Press a small drone from below and it switches on; this is the part the thumb meets. It slides in a vertical guide, 4.9 mm in bore at its foot and 5.1 mm at its top, that runs from 3 to 11.05 mm above the ground, and is dropped in from above. The switch's 1.6 mm plunger hangs at 12.6 mm, 1.6 mm to one side of the guide's axis, and moves 0.35 mm at 3 N; on the other side, 2.05 mm off the axis, a fixed stop 1.5 mm wide waits at 13.45 mm. It must not fall out, must not be pressed when the craft stands on a flat surface, and has to take 20 N.

Standing on a table must not work the switch, so the button ends 0.2 mm above the ground. It also rests 0.35 mm short of the plunger, which keeps the switch unloaded until a thumb arrives.

It is an ABS injection moulding with a 4.6 mm shank. A 5.7 mm flange, 1.2 mm thick, rests on top of the guide and keeps it captive. The flange is also wide enough to reach the off-centre plunger on one side and the fixed stop on the other. The 8 mm long guide limits tipping under that offset push.

A hollow from the top, 2.4 mm at its mouth, keeps the side wall near 1.1 mm against sinks. It ends 1.4 mm above the thumb end. If it ended at 2 mm, the middle of the thumb end would be 0.9 mm thicker than the wall that feeds it, and could sink where it shows. At 1.4 mm the middle is only 0.3 mm thicker, and 1.0 mm is left at the hollow's corner. A still deeper hollow would thin that corner, through which the middle fills. At 20 N the wall sees 20 / 12 = 1.7 MPa of compression, and the plunger's 1.6 mm offset adds 20 x 1.6 / 8.8 = 3.6 MPa of bending. That is 5.3 MPa in all, against some 40 MPa for ABS. The thumb end is rounded, and the gate is on the flange, out of sight.

The model, in FreeCAD:

```python
"""Button, thumb end down. Its lower end is at z = 0, which is BUTTON_Z above the ground."""

import FreeCAD as App
import Part
from FreeCAD import Vector
from math import radians, tan

DRAFT = 1
RIB_DRAFT = 0.6
BOARD_Z = 14.5
BUTTON_D, BUTTON_Z = 4.6, 0.2
BUTTON_GAP = 0.35
FLANGE_D, FLANGE_T = 5.7, 1.2
BUTTON_CORE_D = 2.4
BUTTON_END_T = 1.4  # middle of the thumb end, near the side wall's thickness against sinks
SWITCH_H = 1.9
BUTTON_TOP = BOARD_Z - SWITCH_H - BUTTON_GAP
GUIDE_Z = BUTTON_TOP - FLANGE_T


def lean(height, angle=DRAFT):
    return height * tan(radians(angle))


def drafted(d, z, to, angle=DRAFT):
    """A round boss or core pin, d across at z, that widens toward the height "to"."""
    return Part.makeCone(d / 2, d / 2 + lean(to - z, angle), to - z, Vector(0, 0, z))


r, seat, top = BUTTON_D / 2, GUIDE_Z - BUTTON_Z, BUTTON_TOP - BUTTON_Z
button = drafted(BUTTON_D - 2 * lean(seat, RIB_DRAFT), 0, seat, RIB_DRAFT)
button = button.makeFillet(r - 0.3, [e for e in button.Edges if e.CenterOfMass.z < 0.01])
flange = Part.makeCylinder(FLANGE_D / 2, top - seat, Vector(0, 0, seat))
button = button.fuse(flange).removeSplitter()
button = button.cut(drafted(BUTTON_CORE_D - 2 * lean(top - BUTTON_END_T), BUTTON_END_T, top))

result = button
Part.show(result)
```
